- Anchors one half of a lap belt to the side of a leg press's backrest.
- Datum: an M10 thread in the flat side of a 12.7 mm steel lug. The belt leaves upward from it, then turns in to the lap: from the anchor's bar to the hip it runs 113 mm inward and 56 mm up, so that when taut it pulls about 64° out of the lug's plane.
- A 2 mm washer keeps the anchor off the lug, so that webbing can pass behind.
- Webbing: 50 mm wide, 2 mm thick, sewn into a closed loop round the anchor. No screw may pierce it.
- Pull: up to 4 kN, when the leg's push runs along a lowered backrest.
- The patient's hands and clothes touch it; sweat and cleaning wipes too.
- Two per machine, 80 a year.

A sewn loop needs a smooth bar with closed ends, so the part is a plate with a slot, cut by laser from 9.53 mm S355. The slot is 52 × 8 mm: 1 mm spare on each side of the webbing, and room to thread it.

Above the slot a bar 12 mm deep remains. With 4 kN straight up, spread over its 52 mm, and its ends taken as free, it bends to 4,000 × 52 / 8 / 229 = 114 MPa, well under the yield of 355. The side strips are 8 mm wide and carry about 26 MPa.

The taut belt also pulls inward, with 3.6 kN of the 4, and this sets the plate's thickness. At the slot's lower end, 14 mm below the middle of the bar, the two strips bend sideways. In 6.35 mm plate that would be 3,600 × 14 / 108 = 467 MPa, over the yield of 355; in 9.53 mm it is 3,600 × 14 / 242 = 208 MPa. A 20 mm screw still reaches 8.5 mm into the lug. The belt's designer is asked to size the sewn loop for a bar 9.53 mm thick.

Below, the plate tapers to a rounded end about an 11 mm hole for the screw, with 9.5 mm of metal under it. Sharp laser edges would cut the belt, so the plate is tumbled before it is powder coated black.

The model, in CadQuery:

```python
"""Belt plate. The lap belt is sewn round its bar.

The origin lies 38 below the middle of the screw's hole, halfway through the plate; z points up to the bar."""

import cadquery as cq

PLATE_10 = 9.53
CLEAR = {3: 3.4, 4: 4.5, 5: 5.5, 6: 6.6, 8: 9.0, 10: 11.0, 12: 13.5}
WEBBING_W = 50
LAP_ANCHOR = 38
LAP_SLOT = (58, 66, 78)  # in the anchor plate, and the end of its bar


def side_view(y):
    """The workplane (x, z) at y; it faces -y."""
    return cq.Workplane("XZ", origin=(0, y, 0))


low, high, end = LAP_SLOT
half = [(10, LAP_ANCHOR - 15), (WEBBING_W / 2 + 9, low - 8), (WEBBING_W / 2 + 9, end)]

plate = (
    side_view(PLATE_10 / 2)
    .polyline(half + [(-x, z) for x, z in half[::-1]])
    .close()
    .extrude(PLATE_10)
)
plate = plate.edges("|Y").edges(">>Z[1]").fillet(8)
plate = plate.edges("|Y").edges("<Z").fillet(10)
plate = plate.edges("|Y").edges(">Z").fillet(6)

window = (
    side_view(PLATE_10 / 2)
    .center(0, (low + high) / 2)
    .rect(WEBBING_W + 2, high - low)
    .extrude(PLATE_10)
    .edges("|Y")
    .fillet(1.5)
)
screw_hole = (
    side_view(PLATE_10 / 2)
    .center(0, LAP_ANCHOR)
    .circle(CLEAR[10] / 2)
    .extrude(PLATE_10)
)

result = plate.cut(window).cut(screw_hole)
```
